- A robot's rear axle rocks ±12° on this pin, which sticks out level from the hull's rear wall.
- Datum: the wall's outer face. The wall is 10 mm thick, with a 35.2 mm hole and four M6 threads on a 50 mm circle. There is free room inside the hull.
- The axle's housing is 60 mm long and starts 4 mm from the wall. A plain bush at each end has a 25 mm bore and a 1.5 mm flange outside the housing.
- Loads: 1,770 N upward at 46 mm from the wall, together with 500 N fore and aft at ground level, 220 mm below the pin.
- Two 4 mm cables must pass from the hull into the axle, sealed against water by an M16 x 1.5 gland inside the hull.
- The axle must come off from outside. Mud and hosing.
- 20 a year.

Worst bending is where the journal meets its shoulder, 2.5 mm outside the wall: 1,770 × 43.5 mm plus 500 × 220 mm, or 187 Nm. A 25 mm journal with a 12 mm bore has 1,441 mm³, so it sees 130 MPa. 42CrMo4 carries that easily. The bore passes both cables side by side.

A 64 mm flange, 8 mm thick, spreads the bending over the wall's inner face. Flange sealant on that face and locking patches on the four screws keep hosed water out of the hull. A 35 mm pilot centres it and ends in the shoulder for the first bush flange.

The journal is 63.4 mm long: housing, two flanges and 0.4 mm of end play. It is turned to 24.89 mm and chemically nickel plated 25 µm, which brings it to the 24.94 mm drawn, for a smooth surface that withstands mud and water under the polymer. Thinner nickel has pores, through which the steel rusts. Both threads are cut with 0.1 mm of room on the pitch diameter for the plating. Beyond it, 15 mm of M20 x 1 takes a thrust washer and locknut from outside. The bore's inner end is threaded for the gland. Pilot, journal and thread are turned in one chucking.

CAD program (build123d, mm):

```python
"""Pivot pin, along z. z = 0 is the flange's face inside the hull, and the wall's outer face is at z = 18."""

from collections import namedtuple
from math import cos, radians, sin
from build123d import *

PIVOT_D = 25
PIVOT_BORE = 12
PIVOT_PCD = 50
PIVOT_GAP = 4
PIVOT_FLANGE_D = 64
PIVOT_FLANGE = 8
HOUSING_L = 60
PIN_PILOT = 35
BUSH_FLANGE = 1.5
BULKHEAD_T = 10
PITCH = {3: 0.5, 4: 0.7, 5: 0.8, 6: 1, 8: 1.25, 10: 1.5, 12: 1.75, 16: 2}
CLEAR = {3: 3.4, 4: 4.5, 5: 5.5, 6: 6.6, 8: 9, 10: 11, 12: 13}
UP = (0, 0, 1)
ON_FLOOR = (Align.CENTER, Align.CENTER, Align.MIN)
Bore = namedtuple("Bore", "at along d depth thread pitch sink ream through", defaults=(0, 0, 0, False, False))


def drilled(at, along, d, depth, sink=0, ream=False, through=True):
    return Bore(at, along, d, depth, sink=sink, ream=ream, through=through)


def tapped(at, along, d, depth, through=False, pitch=None):
    return Bore(at, along, d, depth, d, pitch or PITCH[d], through=through)


def circle_of(pcd, count, phase=0):
    return [(pcd / 2 * cos(radians(phase + 360 * k / count)), pcd / 2 * sin(radians(phase + 360 * k / count))) for k in range(count)]


def facing(at, way):
    """A place at a point, with its z along a direction."""
    return Plane(origin=at, z_dir=way).location


def cut_bores(bores):
    """Holes in the piece being built; a blind thread has its core hole three pitches deeper."""
    for bore in bores:
        with Locations(facing(bore.at, bore.along)):
            Cylinder(bore.d / 2, bore.depth, align=ON_FLOOR, mode=Mode.SUBTRACT)
            if bore.thread and not bore.through:
                Cylinder(core_of(bore) / 2, bore.depth + 3 * bore.pitch, align=ON_FLOOR, mode=Mode.SUBTRACT)
            if bore.sink:
                Cone(bore.sink / 2, bore.d / 2, (bore.sink - bore.d) / 2, align=ON_FLOOR, mode=Mode.SUBTRACT)


def core_of(bore):
    return round(bore.d - bore.pitch + 0.001, 1) if bore.d not in (8, 12) or bore.pitch == 1.5 else {8: 6.8, 12: 10.2}[bore.d]


Turned = namedtuple("Turned", "outside inside grooves chamfer", defaults=((), (), 0.5))


def steps_line(steps, chamfer_size, side):
    """Corners (r, z) along the steps, with a chamfer on every edge that stands out. side: 1 outside, -1 inside."""
    line, z = [], 0
    for k, (d, length) in enumerate(steps):
        r = d / 2
        for end, way, other in ((z, 1, k - 1), (z + length, -1, k + 1)):
            rise = side * (r - steps[other][0] / 2) if 0 <= other < len(steps) else 9
            c = chamfer_size if r and rise > 1.5 * chamfer_size else 0
            line += [(r - side * c, end), (r, end + way * c)][::way] if c else [(r, end)]
        z += length
    return line


def length_of(form):
    return sum(length for _, length in form.outside)


def half_section(form):
    inside = form.inside or [(0, length_of(form))]
    with BuildSketch(Plane.XZ) as section:
        Polygon(*steps_line(form.outside, form.chamfer, 1), *steps_line(inside, form.chamfer, -1)[::-1], align=None)
        for d, start, width in form.grooves:
            with Locations((d / 2, start)):
                Rectangle(100, width, align=Align.MIN, mode=Mode.SUBTRACT)
    return section.sketch


PIN_SHOULDER, PIN_JOURNAL, PIN_THREAD = BULKHEAD_T + PIVOT_GAP - BUSH_FLANGE, HOUSING_L + 2 * BUSH_FLANGE + 0.4, 15
PIN_L = PIVOT_FLANGE + PIN_SHOULDER + PIN_JOURNAL + PIN_THREAD
PIVOT_PIN = Turned(
    [(PIVOT_FLANGE_D, PIVOT_FLANGE), (PIN_PILOT, PIN_SHOULDER), (PIVOT_D - 0.06, PIN_JOURNAL), (20, PIN_THREAD)],  # M20 x 1 for the locknut
    [(PIVOT_BORE, PIN_L)],
    [(18.4, PIN_L - PIN_THREAD, 2.8)],
    0.8,
)
PIVOT_PIN_BORES = [drilled((x, y, 0), UP, CLEAR[6], PIVOT_FLANGE) for x, y in circle_of(PIVOT_PCD, 4, 45)] + [tapped((0, 0, 0), UP, 16, 11, pitch=1.5)]
form = PIVOT_PIN
bores = PIVOT_PIN_BORES

with BuildPart() as piece:
    revolve(half_section(form), Axis.Z)
    cut_bores(bores)

result = piece.part
```
